Bottom half of the case of a portable keyboard instrument, 30,000 a year. Positions are x, y, z in mm from the left front corner at table level.

- Closes an upper shell 489 x 160, corner radius 3, wall 2.5, edge at z 10, with an inner step 1.25 deep and 2 high.
- Bosses for 2.9 mm screws end at z 10 at (9, 9), (480, 9), (9, 151), (480, 151), (218.5, 128), and at z 8 at (241.2, 13).
- Supports two circuit boards, undersides at z 7; keys press one with up to 20 N along y 53, and the boss at z 8 with up to 25 N.
- Carries 4 mm journals along x at (39.5, 130.5, 21.1) and (69.5, 130.5, 21.1).
- Holds six AA cells in line, axis y 148, z 11.6, plus end at x 77, pressed with 10 N against a leaf contact 0.5 thick and 7 wide by a coil spring at the minus end, 6.5 across and 12 long when fitted. They load through a snap-in door underneath.
- Closes the upper shell's notches below 10 mm socket noses (right end, y 111 and 132, z 15.1), a 6 mm nose (left, y 80, z 11.6) and M3 strap screws (both ends, y 22, z 17.2); clears a supply socket (right, y 94, 9 wide). At z 10 the notches are 39 wide (one for both 10 mm noses), 10 (6 mm nose) and 3.6 (strap screws).
- Seats four 10 mm feet.

Nearly everything here stands on one floor and points up, which suits an ABS moulding drawn straight out of its tool. The floor is 2 mm and the walls 2.5 mm. A lip enters the upper shell's step with 0.25 mm of clearance.

Six wells sink the screw heads. A 1.2 mm rib at y 53 takes the key load, and five hollow posts support the other board. The journals lie in open-topped cradles 4.4 mm wide, so the shell can close over them.

The cells rest on two rails. A wall 0.3 mm behind the plus leaf backs it, and guards 0.7 mm in front of it keep a flat minus end away. As wall and guards go in blind, a funnel 3 mm deep in their tops leads them past the leaf. A slope leads the last cell in.

Tongues on the end walls close the upper shell's notches below the round noses and strap screws, so these openings need no side cores.

The part in FreeCAD (millimetres):

```python
"""Lower shell."""

from math import radians, tan

import FreeCAD as App
import Part
from FreeCAD import Vector

LENGTH, DEPTH, CORNER_R = 489, 160, 3
BOTTOM = 2
RIM = 9.4
SEAM = 10
WALL, FLOOR, LIP, RIB = 2.5, 2, 2, 1.2
DRAFT, RIB_DRAFT = 1, 0.5
DECKING = BOTTOM + FLOOR
BOSS = 6
CLEAR = 3.2
TICK_DEEP = 0.3
RECESS = 1
FEET = [(x, y) for x in (24, LENGTH - 24) for y in (24, DEPTH - 24)]
KEYS_X = 92
PITCH = 19.6
WHITES = 19
OCTAVE, KEYS_END = 7 * PITCH, KEYS_X + WHITES * PITCH
OCTAVES = [(KEYS_X + i * OCTAVE, keys) for i, keys in enumerate((12, 12, 8))]
FRONT_ROW = 13
WIDTH = {12: OCTAVE, 8: 5 * PITCH}
FRONT_HOLES = {keys: (12, wide / 2, wide - 12) for keys, wide in WIDTH.items()}
FRONT_SCREWS = [(x + dx, FRONT_ROW) for x, keys in OCTAVES for dx in FRONT_HOLES[keys]]
CONTACT_Y = 53
SEAT = 8  # where the boss over the front well ends
BOARD_Z = 7
BOARD_T = 1.6
BOARD_TOP = BOARD_Z + BOARD_T
BOARD_POSTS = [(x, 117) for x in (143, 178, 259, 281.5, 350)]
CASE_BOSSES = [(x, y) for x in (9, LENGTH - 9) for y in (9, DEPTH - 9)] + [(218.5, 128)]
WELLS, WELL_FLOOR = [(*xy, SEAM) for xy in CASE_BOSSES] + [(*FRONT_SCREWS[3], SEAT)], 3.5  # the last one, at the front, meets the boss at z 8
WHEELS = {"pitch bend": 30.5, "modulation": 60.5}
WHEEL_Y = 130.5
WHEEL_W = 15
POT_AXIS = 12.5
JOURNAL = 4
CRADLE = (2.2, 7)
CRADLES = [(x + WHEEL_W / 2 + 0.4 + CRADLE[0] / 2, WHEEL_Y) for x in WHEELS.values()]
CELL_D, CELL_L, CELLS, CELL_X, CELL_Y, CELL_Z, RAIL = 14.3, 50.3, 6, 77, 148, 11.6, 3.9
RAIL_TOP = CELL_Z - ((CELL_D / 2) ** 2 - RAIL ** 2) ** 0.5
SPRING_X = CELL_X + CELLS * CELL_L
SPRING_L = 12
CONTACT_T = 0.5
CONTACT_Z = (6.5, 18)
DOOR_X = (CELL_X - 1.6, CELL_X + 58)
DOOR_Y = (140, 155.5)
DOOR_LAP = 2
SCOOP_X, SCOOP_Y = CELL_X + 22, 130  # room for a fingertip beside the first cell
BAY_WALL, BAY_TOP, RAMP, GUARD = 1.4, 16.5, 25, 0.7  # the ramp in degrees; the guards stand so far before the plus contact
BAY_X, BAY_Y = DOOR_X[0] - BAY_WALL, DOOR_Y[0] - BAY_WALL
LEAF_ROOM = 0.3  # behind the plus contact; with the guards' lead it stays within the 1 mm pip of an R6 cell
FUNNEL_H, FUNNEL_BACK, FUNNEL_SIDE = 3, 1, 0.5  # lead-in for the plus contact, on the tops of the end wall and the guards
PHONE_JACK, MINI_JACK, NOSE_L = (16, 30, 13, 6.5, 10, 6.45), (8, 13, 6, 3, 6, 3.6), 5
PHONES_Y = 111
LINE_Y = 132
SUPPLY_Y = 94
BREATH_Y = 80
SUPPLY_W = 9
STRAP_Y = 22
STRAP_Z = 17.2
PORTS = [(LENGTH, (PHONES_Y, LINE_Y), PHONE_JACK), (0, (BREATH_Y,), MINI_JACK)]


def span(middle, size):
    return middle - size / 2, middle + size / 2


def pad(x, y, z, taper=0):
    """A block between two z; it narrows by the taper toward the second."""
    dx, dy, height = abs(x[1] - x[0]) / 2, abs(y[1] - y[0]) / 2, abs(z[1] - z[0])
    inset = height * tan(radians(taper))
    block = Part.makeWedge(
        -dx, 0, -dy, inset - dy, inset - dx,
        dx, height, dy, dy - inset, dx - inset,
    )
    block.rotate(Vector(0, 0, 0), Vector(1, 0, 0), 90 if z[1] > z[0] else -90)
    block.translate(Vector(sum(x) / 2, sum(y) / 2, z[0]))
    return block


def post(x, y, d, z, taper=0):
    height = abs(z[1] - z[0])
    base, axis = Vector(x, y, z[0]), Vector(0, 0, z[1] - z[0])
    if taper == 0:
        return Part.makeCylinder(d / 2, height, base, axis)
    return Part.makeCone(d / 2, d / 2 - height * tan(radians(taper)), height, base, axis)


def case_form(inset, z, taper=DRAFT):
    radius = max(CORNER_R - inset, 1)
    end_radius = radius - abs(z[1] - z[0]) * tan(radians(taper))
    form = pad((inset, LENGTH - inset), (inset, DEPTH - inset), z, taper)
    left, right = inset + radius, LENGTH - inset - radius
    front, back = inset + radius, DEPTH - inset - radius
    # Round the corners, counterclockwise from the back right
    for i, (x, y) in enumerate([(right, back), (left, back), (left, front), (right, front)]):
        corner = Part.makeBox(2 * CORNER_R, 2 * CORNER_R, 2 * SEAM, Vector(x, y, 0))
        profile = Part.Face(Part.makePolygon([
            Vector(x, y, z[0]),
            Vector(x + radius, y, z[0]),
            Vector(x + end_radius, y, z[1]),
            Vector(x, y, z[1]),
            Vector(x, y, z[0]),
        ]))
        rounding = profile.revolve(Vector(x, y, 0), Vector(0, 0, 1), 90)
        for shape in (corner, rounding):
            shape.rotate(Vector(x, y, 0), Vector(0, 0, 1), 90 * i)
        form = form.cut(corner).fuse(rounding)
    return form.removeSplitter()


def fillet_bottom(form, z, radius):
    return form.makeFillet(radius, [e for e in form.Edges if e.CenterOfMass.z < z + 0.01])


def cell_rails(x, z=(DECKING, RAIL_TOP), taper=0):
    front, back = [pad(x, span(CELL_Y + side * (RAIL + RIB / 2), RIB), z, taper) for side in (-1, 1)]
    return front.fuse(back)


def door_plate():
    return (
        pad(DOOR_X, DOOR_Y, (BOTTOM, DECKING))
        .fuse(pad((DOOR_X[0], SCOOP_X), (SCOOP_Y, DOOR_Y[0]), (BOTTOM, DECKING)))
        .fuse(pad((DOOR_X[1], DOOR_X[1] + DOOR_LAP), DOOR_Y, (BOTTOM, BOTTOM + FLOOR / 2)))
    )


def ramp():
    """A wedge under the slope that leads the last cell onto the plus contact, and that the door's end lies on."""
    low, high = (DOOR_X[0], BOTTOM), (DOOR_X[0] + 6 * tan(radians(RAMP)), BOTTOM + 6)
    outline = [Vector(x, SCOOP_Y, z) for x, z in (low, high, (high[0], low[1]), low)]
    return Part.Face(Part.makePolygon(outline)).extrude(Vector(0, DOOR_Y[1] - SCOOP_Y, 0))


def battery_bay(body):
    high, front, end = (DECKING, BAY_TOP), SCOOP_Y - 1.5 - BAY_WALL, SPRING_X + SPRING_L - 1
    backing = CELL_X - CONTACT_T - LEAF_ROOM
    body = body.cut(door_plate())
    body = body.cut(pad((SCOOP_X - 9, SCOOP_X + 1), (SCOOP_Y - 4, SCOOP_Y), (BOTTOM, BOTTOM + RECESS)))  # nail notch
    body = body.fuse(cell_rails((DOOR_X[1] + 1, end)))
    body = body.fuse(cell_rails((SPRING_X + 3.5, end), high, RIB_DRAFT))  # guide the spring, and stop the cells before it closes
    # Walls between the cells and the main board
    body = (
        body.fuse(pad((SCOOP_X, end), (BAY_Y, DOOR_Y[0]), high, RIB_DRAFT))
        .fuse(pad((SCOOP_X, SCOOP_X + BAY_WALL), (front, DOOR_Y[0]), high, RIB_DRAFT))
        .fuse(pad((BAY_X, SCOOP_X + BAY_WALL), (front, front + BAY_WALL), high, RIB_DRAFT))
        .fuse(pad((BAY_X, DOOR_X[0]), (front, DOOR_Y[1]), high, RIB_DRAFT))
    )
    # The end wall backs the plus contact once the cells have sprung it; its guards keep a reversed cell off, and take the cells' shocks
    body = (
        body.fuse(pad((BAY_X, backing), DOOR_Y, high, RIB_DRAFT))
        .fuse(pad((BAY_X, CELL_X), (SCOOP_Y, DOOR_Y[1]), (BOTTOM, CONTACT_Z[0] - 0.2)))
        .fuse(cell_rails((DOOR_X[0], CELL_X + GUARD), high, RIB_DRAFT))
    )
    # The funnel leads wall and guards past the contact's edge as the case closes
    sections = []
    for dx, dy, z in (
        (CELL_X - backing, RAIL, BAY_TOP - FUNNEL_H),
        (CELL_X - backing + FUNNEL_BACK, RAIL + FUNNEL_SIDE, BAY_TOP),
    ):
        corners = ((-1, -1), (1, -1), (1, 1), (-1, 1), (-1, -1))
        sections.append(Part.makePolygon([Vector(CELL_X + i * dx, CELL_Y + j * dy, z) for i, j in corners]))
    funnel = Part.makeLoft(sections, True, True)

    def mark(x, length, width):
        return pad(span(SCOOP_X + x, length), span(SCOOP_Y + 4, width), (BOTTOM, BOTTOM + TICK_DEEP))

    symbol = (  # shows which way the cells lie
        mark(19, 22, 7)
        .fuse(mark(8, 4, 3))
        .cut(mark(12.5, 4.5, 1.2))
        .cut(mark(12.5, 1.2, 4.5))
    )
    return body.cut(funnel).cut(ramp()).cut(symbol)


shell = fillet_bottom(case_form(0, (RIM, BOTTOM)), BOTTOM, WALL)
shell = shell.fuse(case_form(WALL / 2 + 0.25, (RIM, SEAM + LIP), 0))
shell = shell.cut(fillet_bottom(case_form(WALL, (SEAM + LIP, DECKING)), DECKING, 0.5))

# Screw wells, board supports and the wheels' cradles
for x, y, top in WELLS:
    shell = (
        shell.fuse(post(x, y, 9.6, (top, DECKING), -DRAFT))
        .cut(post(x, y, 6.4, (top - WELL_FLOOR, BOTTOM), -DRAFT))
        .cut(post(x, y, CLEAR, (BOTTOM, top)))
    )
for x, y in BOARD_POSTS:
    shell = shell.fuse(
        post(x, y, BOSS, (DECKING, BOARD_Z)).cut(post(x, y, BOSS - 2 * RIB, (DECKING, BOARD_Z)))
    )
shell = shell.fuse(pad((KEYS_X, KEYS_END), span(CONTACT_Y, RIB), (DECKING, BOARD_Z)))
axle, seat = BOARD_TOP + POT_AXIS, JOURNAL + 0.4
cradle = (
    pad(span(0, CRADLE[0]), span(0, CRADLE[1]), (DECKING, axle + 1), RIB_DRAFT)
    .cut(pad(span(0, 4), span(0, seat), (axle, axle + 1), -5))
    .cut(Part.makeCylinder(seat / 2, 4, Vector(-2, 0, axle), Vector(1, 0, 0)))
)
for x, y in CRADLES:
    shell = shell.fuse(cradle.translated(Vector(x, y, 0)))
shell = battery_bay(shell)

# Tongues that close the upper shell's notches
for x, row, (wide, _, _, axis, _, _) in PORTS:
    shell = shell.fuse(
        pad((x, abs(x - WALL)), (row[0] - wide / 2 - 0.7, row[-1] + wide / 2 + 0.7), (RIM, BOARD_TOP + axis - 0.3), DRAFT)
    )
for x in (0, LENGTH):
    shell = shell.fuse(pad((x, abs(x - WALL)), span(STRAP_Y, 3.1), (RIM, STRAP_Z - 1.7), 2 * DRAFT))
for x, row, (_, _, _, axis, nose, _) in PORTS:
    for y in row:
        shell = shell.cut(
            Part.makeCylinder(nose / 2 + 0.3, 2 * NOSE_L, Vector(x - NOSE_L, y, BOARD_TOP + axis), Vector(1, 0, 0))
        )
shell = shell.cut(pad(span(LENGTH, 8), span(SUPPLY_Y, SUPPLY_W + 0.8), (BOARD_TOP - 0.4, SEAM + LIP), -DRAFT))

# Seats for the feet
for x, y in FEET:
    shell = shell.cut(post(x, y, 10.6, (BOTTOM, BOTTOM + RECESS)))

result = shell.removeSplitter()
Part.show(result)
```
